- Base of an octocopter's hub; 60 a year. Datum: hub centre.
- Eight arms, 45° apart. Each has two clamps, at radii 78 and 142 mm, with M3 screws 16 mm either side of the arm line and a 3 mm pin on it.
- A landing loads one arm's clamps with about 650 N (inner) and 935 N (outer), in opposite directions; a second plate above shares this.
- Payload: 5 kg on four M4 threads in a 90 mm square, its corners on the arm lines at 45, 135, 225 and 315°.
- A live circuit board, 108 mm across, sits above on four M3 standoffs at radius 46, on the arm lines at 0, 90, 180 and 270°. Nothing may reach it from below.
- Eight speed controllers, 22 mm wide, are tied down midway between arms at radius 115.
- Camera unit: four rubber dampers with 8 mm necks, 97 and 139 mm out along the 292.5° line, 26 mm either side. Its leads need a 12 mm grommet 58 mm out, 16 mm to the clockwise side.
- Leg sockets begin at radius 150.5.
- Weight matters.

Everything here is a hole pattern in one plane, so the plate is a flat disc, laser-cut from 2 mm 6061-T6 and anodised. One cut makes 61 round holes, 16 tie slots and eight windows, with no tooling.

At 300 mm across it reaches past the outer clamps and stops 0.5 mm short of the leg sockets. The payload and board threads are self-clinching, in 5.4 and 4.2 mm holes, because 2 mm of aluminium is too thin for a good thread.

The windows lie under the arms between the two clamps, where nothing is fixed, and save about 60 g. Most start at radius 90. The two beside the camera start at 111, since a longer window would swallow the inner damper holes. The middle stays closed under the live board except for its four standoff holes. Corners have 6 mm radii, so that clamp loads don't start cracks there.

The part in CadQuery (millimetres):

```python
"""Lower plate. Closed under the distribution board."""

from math import cos, radians, sin
import cadquery as cq

ARMS = 8
STEP = 360 / ARMS
M3_CLOSE = 3.2
CLINCH_HOLE = 4.2  # for M3 self-clinching nuts and standoffs
SHEET = 2  # the plate's thickness
CLAMP_AT = (78, 142)
CLAMP_BOLTS = 32
DOWEL_HOLE = 3.1
HUB_D = 300
CARRIER_PITCH, CARRIER_HOLE = 90, 5.4  # four M4 self-clinching nuts on a square take the rated load
ARM_WINDOW = ((90, 14), (131, 27))  # radius and half width at each end
SHORT_WINDOW = ((111, 20), (131, 25))  # beside the gimbal's dampers
WINDOW_R = 6
ESC_AT = 115
ESC_W = 22
TIE_SLOT = (5, 2.5)
BOARD_SCREWS_AT = 46
DAMPER_NECK = 8
GIMBAL_BAY = 6
GIMBAL_AT = 134
GIMBAL_DAMPERS = [(x, y) for x in (-26, 26) for y in (37, -5)]  # evenly round its centre of mass
GIMBAL_PASS = (-16, 76)  # its leads go up through the lower plate here
SMALL_GROMMET = (12, 8, 16)


def turned(x, y, angle):
    """The point (x, y) turned about the origin."""
    a = radians(angle)
    return x * cos(a) - y * sin(a), x * sin(a) + y * cos(a)


def bay_angle(k):
    return (k + 0.5) * STEP


def under_hub(x, y):
    """Where a point of the gimbal lies on the lower plate."""
    return turned(GIMBAL_AT - y, x, bay_angle(GIMBAL_BAY))


def window_corners(window, angle):
    (near, narrow), (far, wide) = window
    return [turned(x, y, angle) for x, y in ((near, -narrow), (far, -wide), (far, wide), (near, narrow))]


BOLT_HOLES = [(0, -CLAMP_BOLTS / 2), (0, CLAMP_BOLTS / 2)]
CLAMP_POINTS, DOWEL_POINTS = ([turned(r + x, y, k * STEP) for k in range(ARMS) for r in CLAMP_AT for x, y in holes] for holes in (BOLT_HOLES, [(0, 0)]))
BOARD_POINTS = [turned(BOARD_SCREWS_AT, 0, 90 * k) for k in range(4)]
CARRIER_POINTS = [(i * CARRIER_PITCH / 2, j * CARRIER_PITCH / 2) for i in (-1, 1) for j in (-1, 1)]
GIMBAL_POINTS, PASS_POINT = [under_hub(x, y) for x, y in GIMBAL_DAMPERS], under_hub(*GIMBAL_PASS)
ESC_SLOTS = [(*turned(ESC_AT, s * (ESC_W + TIE_SLOT[1]) / 2, bay_angle(k)), bay_angle(k)) for k in range(ARMS) for s in (-1, 1)]


def window(size, angle):
    return cq.Workplane("XY").polyline(window_corners(size, angle)).close().extrude(SHEET).edges("|Z").fillet(WINDOW_R)


holes = [(M3_CLOSE, CLAMP_POINTS), (DOWEL_HOLE, DOWEL_POINTS), (CLINCH_HOLE, BOARD_POINTS), (CARRIER_HOLE, CARRIER_POINTS),
         (DAMPER_NECK, GIMBAL_POINTS), (SMALL_GROMMET[0], [PASS_POINT])]
plate = cq.Workplane("XY").circle(HUB_D / 2).extrude(SHEET)
for k in range(ARMS):
    plate = plate.cut(window(SHORT_WINDOW if k - GIMBAL_BAY in (0, 1) else ARM_WINDOW, k * STEP))
for d, points in holes:
    plate = plate.cut(cq.Workplane("XY").pushPoints(points).circle(d / 2).extrude(SHEET))
slots = cq.Sketch().push([cq.Location((x, y, 0), (0, 0, 1), a) for x, y, a in ESC_SLOTS]).rect(*TIE_SLOT)
plate = plate.cut(cq.Workplane("XY").placeSketch(slots).extrude(SHEET))

result = plate
```
